A gear wheel is wanted for the third shaft of a servo gearbox. It must pass 1.5 N m at peak into its shaft and turns at up to 362 rpm in grease.

The shaft has 11 teeth of its own: module 0.4, 25°, shifted out by 0.3 module. Above a shoulder, which is the datum, they are ground down to 4.90 across for 3.1 mm. The driving pinion is 7.05 away, with 11 teeth of module 0.3, 25°, shifted out by 0.3 module; it reaches up to 3.1.

Space is tight. A wall stands 5.8 from the axis, a 4.7 mm shaft passes at 8.2, another wheel turns 0.2 below the shoulder, and a bush's flange lies at 3.15. Slack between wheel and shaft would show at the horn. Quantity: 1,500 a year.

The 7.05 centre distance calls for 36 teeth of module 0.3. Shifted inward to suit the pinion, they measure 11.22 over the tips, which clears the wall by 0.19 and the 4.7 mm shaft by 0.24. The face is 3.0 wide, which uses nearly all the height above the shoulder and stays 0.15 below the bush.

A plain press fit would have to carry 1.5 N m by friction. So the hole is broached with 11 tooth spaces that fit over the shaft's teeth. Only their outer ends are tight, at 4.88 on 4.90, and they centre the wheel. The flanks have 0.03 of play and the roots 0.05, so the fit isn't forced in several places at once. Retaining compound fills these gaps and takes out the slack.

The wheel is 16MnCr5, hobbed and case hardened, with its faces ground flat afterwards so that it seats squarely on the shoulder.

CAD program (build123d, mm):

```python
"""Third wheel."""

from collections import namedtuple
from math import acos, cos, degrees, pi, radians, sin, tan
from build123d import *

Mesh = namedtuple("Mesh", "module pinion wheel pressure_angle shift addendum backlash")
MESHES = [Mesh(0.3, 9, 35, 20, 0.45, 0.9, 0.03), Mesh(0.3, 9, 46, 20, 0.45, 0.9, 0.03), Mesh(0.3, 11, 36, 25, 0.3, 0.95, 0.025),
          Mesh(0.4, 11, 30, 25, 0.3, 0.95, 0.013), Mesh(0.5, 13, 25, 25, 0.3, 0.95, 0.01)]
ROOT_ROUND, SEAT_ADDENDUM = 0.35, 0.6  # in modules; the second is that of the stub teeth that carry a wheel
FLANK_PLAY, ROOT_PLAY = 0.03, 0.05  # of a wheel's toothed hole on the stub teeth
PRESS = 0.02
RUN = 0.01  # a ground journal's play
Bearing = namedtuple("Bearing", "bore d width inner_d outer_bore flange_d flange_t")
Sleeve = namedtuple("Sleeve", "bore seat_d length flange_d")
FIRST_BEARING = Bearing(2, 6, 2.3, 3.1, 4.9, 7.5, 0.6)
SECOND_BUSH, THIRD_BUSH = Sleeve(2, 3.5, 1.6, 4.4), Sleeve(2.5, 3.7, 2.3, 4.8)
FOURTH_LOWER_BUSH = Sleeve(3.5, 4.7, 4.2, 5.6)
Stack = namedtuple("Stack", "wheel pinion shoulders ends journal")
STACKS = {1: Stack((28.55, 29.75), (28.45, 34.65), (28.45, 34.65), (26.2, 37), FIRST_BEARING.bore),
          2: Stack((32.6, 34.2), (32.45, 46.75), (32.45, 46.75), (30.4, 49), SECOND_BUSH.bore - RUN),
          3: Stack((43.65, 46.65), (38.05, 46.75), (38.05, 46.75), (35.1, 49.7), THIRD_BUSH.bore - RUN),
          4: Stack((38.15, 43.45), (31.25, 43.45), (31.25, 46.75), (26.4, 49.9), FOURTH_LOWER_BUSH.bore - RUN)}


def polar(r, angle, about=(0, 0)):
    return about[0] + r * cos(radians(angle)), about[1] + r * sin(radians(angle))


def teeth(mesh, count, shift, tip, flank_play=0, root_play=0):
    """An involute gear's outline out to radius `tip`, with a tooth on +x."""
    module, alpha, pitch = mesh.module, radians(mesh.pressure_angle), mesh.module * count / 2
    base, root = pitch * cos(alpha), pitch - module * (1.25 - shift) + root_play
    neck = root + ROOT_ROUND * module
    thickness = module * (pi / 2 + 2 * shift * tan(alpha)) - mesh.backlash + flank_play
    foot = base if base > neck + mesh.backlash else neck

    def half(r):
        roll = acos(min(1, base / r))
        return degrees(thickness / (2 * pitch) + tan(alpha) - alpha - tan(roll) + roll)

    with BuildLine() as tooth:
        for side in (-1, 1):
            ThreePointArc(*[polar(r, side * half(r)) for r in (foot, (foot + tip) / 2, tip)])
            if foot > neck:
                Line(polar(neck, side * half(foot)), polar(foot, side * half(foot)))
        ThreePointArc(polar(tip, -half(tip)), polar(tip, 0), polar(tip, half(tip)))
        ThreePointArc(polar(neck, half(foot)), polar(root, 180 / count), polar(neck, 360 / count - half(foot)))
    with BuildSketch() as sketch:
        add(Face(Wire([edge.rotate(Axis.Z, 360 * k / count) for k in range(count) for edge in tooth.edges()])))
    return sketch.sketch


def wheel_tip(mesh):
    return mesh.module * (mesh.wheel / 2 - mesh.shift + 1)


def stub_tip(mesh):
    """Radius to which a pinion's teeth are ground down where the wheel sits."""
    return mesh.module * (mesh.pinion / 2 + SEAT_ADDENDUM) + PRESS / 2


def wheel_teeth(mesh):
    return teeth(mesh, mesh.wheel, -mesh.shift, wheel_tip(mesh))


def toothed_hole(mesh):
    """Tight on the stub teeth's ground tips only. Flanks and roots have play, which retaining compound fills."""
    return teeth(mesh, mesh.pinion, mesh.shift, stub_tip(mesh) - PRESS / 2, FLANK_PLAY, ROOT_PLAY)


n = 3

low, high = STACKS[n].wheel
with BuildPart() as gear:
    extrude(wheel_teeth(MESHES[n - 1]), high - low)
    extrude(toothed_hole(MESHES[n]), high - low, mode=Mode.SUBTRACT)

result = gear.part
```
